We need the upright wall that ties a robot's floor, axle and lift frame together. It stands lengthwise. Datum: robot's middle, y rear, z above the floor, mm.

**It joins:** belly at z=31 between bulkheads at y=±275; shelves at z=108 beyond them; a 630 long rail at z=259; an axle boss, 36 diameter, at y=-155, z=70.

**It must let through:**
- battery, 180 x 100, its long edges rounded by 4, sliding on the belly, y=94 to 274
- wheel motor, 60 square, at y=0, z=80, moving 7 up and down; its leads reach 76 forward as it goes in
- castor pad, 100 long, at y=-360, rising to z=119
- a hand to the lift, at y=-216, 0 and 216, z=205

**M4 threads:** cable clips at z=159, y=-220, -110, 0, 100, 200, 300; guards at z=171, 49 each side of each hand opening.

**Loads:** 1,700 N at the boss, 1,650 N from the rail. Left and right should be one piece; 600 a year.

Everything that crosses this wall does so at right angles, so a flat plate is enough. It is 5 mm S235, laser-cut, tapped and welded in. With no bends or one-sided features, the same piece serves left and right. The M4 threads get 5 mm of steel, about seven turns.

The openings follow what passes:

- The battery's gate is 1 mm clear in front of the pack and above it.
- The motor's slot is 80 mm wide and open below. A 25 mm notch runs 76 mm forward from the wheel's axis, so the leads can go in ahead of the motor.
- In front, the wall bridges the castor pad with its underside at z=125, 6 mm above the pad's highest point, and lands on the shelf on both sides.

The hand holes are 100 x 70 mm with 20 mm corners. Those large corners leave about 5 mm of metal beside each guard thread. Left square from the laser, the holes' edges would be sharp enough to hurt the hand that reaches through. So they are chamfered by 0.4 mm on both faces before the wall is welded in. At the faces, that leaves 4.5 mm beside the threads.

The part in FreeCAD (millimetres):

```python
"""Side wall."""

import FreeCAD as App
import Part
from FreeCAD import Vector

CLEAR = 25  # under the belly
SKIN = 3
BAND_Z = 280
PLATE, BELLY_T, SHELF_T, FRAME_T = 5, 6, 10, 8
FLOOR = CLEAR + BELLY_T
BAY = 280  # belly, each way from the middle
SHELF_Z = 98
SHELF = SHELF_Z + SHELF_T
WALL_X, WALL_Y, TOE_Y = 205, 315, 410  # side walls' inner face and ends
RAIL_T = 10
FRAME_TOP = BAND_Z - SKIN
FRAME_Z = FRAME_TOP - FRAME_T
HAND_HOLE = (100, 70)
HAND_Y = 216
HAND_Z = 205
EDGE_BREAK = 0.4  # chamfer round the hand holes, on both faces
MOTOR_SLOT = 80
SWING_ROOM, BRIDGE_Y, BRIDGE_Z = 5, 428, (125, 148)  # round the castor pad, which swings; the wall's bridge over it
WHEEL_D = 160
AXLE_Z = WHEEL_D / 2
PIVOT_Y = -155
PIVOT_Z = 70
LEAD_NOTCH_W, LEAD_NOTCH_REACH = 25, 76  # the motor's leads pass, bent at three diameters, as the motor goes in
END_PLAY = 0.3
BOSS_D = 36
CASTOR_Y = 360
BASE_CASTOR = dict(wheel=75, tread=36, height=SHELF_Z, plate=(100, 80, 4), holes=(80, 60), trail=30, race=56)
BATTERY, BATTERY_PLAY = (450, 180, 100), 1  # it lies on the belly, in a gate of each side wall
BATTERY_Y = BAY - PLATE - BATTERY_PLAY - BATTERY[1] / 2
LOOM_Z = 143
CLIP_ARM = 16
CLIP_Y = (-220, -110, 0, 100, 200, 300)
RIGHT = Vector(1, 0, 0)

# Places on the wall, as (y, z)
HANDS = [(y, HAND_Z) for y in (-HAND_Y, 0, HAND_Y)]
GUARD_BOLTS = [(y + i * (HAND_HOLE[0] / 2 - 1), z + 1 - HAND_HOLE[1] / 2) for y, z in HANDS for i in (-1, 1)]
CLIP_SCREWS = [(y, LOOM_Z + CLIP_ARM) for y in CLIP_Y]


def holes(places, d):
    """Holes through the wall, one at each place."""
    return [Part.makeCylinder(d / 2, PLATE, Vector(WALL_X, y, z), RIGHT) for y, z in places]


def rounded_opening(y, z, width, height, radius):
    """An opening through the wall, centred on y and z."""
    box = Part.makeBox(PLATE, width, height, Vector(WALL_X, y - width / 2, z - height / 2))
    return box.makeFillet(radius, [e for e in box.Edges if e.BoundBox.XLength > PLATE / 2])


def lead_notch():
    """From the wheel's axis forward, seen from the side."""
    r = LEAD_NOTCH_W / 2
    y = r - LEAD_NOTCH_REACH
    upper, lower = Vector(WALL_X, y, AXLE_Z + r), Vector(WALL_X, y, AXLE_Z - r)
    tip = Part.Arc(upper, Vector(WALL_X, -LEAD_NOTCH_REACH, AXLE_Z), lower).toShape()
    sides = Part.makePolygon([lower, Vector(WALL_X, 0, AXLE_Z - r), Vector(WALL_X, 0, AXLE_Z + r), upper])
    return Part.Face(Part.Wire([tip] + sides.Edges)).extrude(RIGHT * PLATE)


end, top, gate_y, gate_z = BAY - PLATE, FRAME_Z - RAIL_T, BATTERY_Y - BATTERY[1] / 2 - BATTERY_PLAY, FLOOR + BATTERY[2] + BATTERY_PLAY
rear = [(gate_y, FLOOR), (gate_y, gate_z), (end, gate_z), (end, SHELF), (TOE_Y, SHELF), (TOE_Y, SHELF + 10), (WALL_Y, LOOM_Z + 15), (WALL_Y, top)]
front = [(WALL_Y, top), (WALL_Y, LOOM_Z + 15), (TOE_Y, BRIDGE_Z[1]), (BRIDGE_Y, BRIDGE_Z[0]), (BRIDGE_Y, SHELF), (end, SHELF), (end, FLOOR)]
outline = [Vector(WALL_X, y, z) for y, z in rear + [(-y, z) for y, z in front]]
wall = Part.Face(Part.makePolygon(outline + outline[:1])).extrude(RIGHT * PLATE)
gate_corners = [e for e in wall.Edges if abs(e.CenterOfMass.z - gate_z) < 0.01 and abs(e.Length - PLATE) < 0.01]
wall = wall.makeFillet(4, gate_corners)

openings = [
    rounded_opening(-CASTOR_Y, SHELF, BASE_CASTOR["plate"][0] + 2 * SWING_ROOM, 2 * (BRIDGE_Z[0] - SHELF), SWING_ROOM),
    rounded_opening(0, AXLE_Z - 15, MOTOR_SLOT, 120, 10),  # the wheel's motor swings in here
    lead_notch(),
]
openings += [rounded_opening(y, z, *HAND_HOLE, 20) for y, z in HANDS]
for opening in openings:
    wall = wall.cut(opening)

# So far the hand holes are the only closed openings
sides = [f for f in wall.Faces if f.BoundBox.XLength < 0.01]
rims = [e for f in sides for w in f.Wires if not w.isSame(f.OuterWire) for e in w.Edges]
wall = wall.makeChamfer(EDGE_BREAK, rims)

for hole in holes([(PIVOT_Y, PIVOT_Z)], BOSS_D + END_PLAY) + holes(CLIP_SCREWS + GUARD_BOLTS, 4):
    wall = wall.cut(hole)

result = wall
Part.show(result)
```
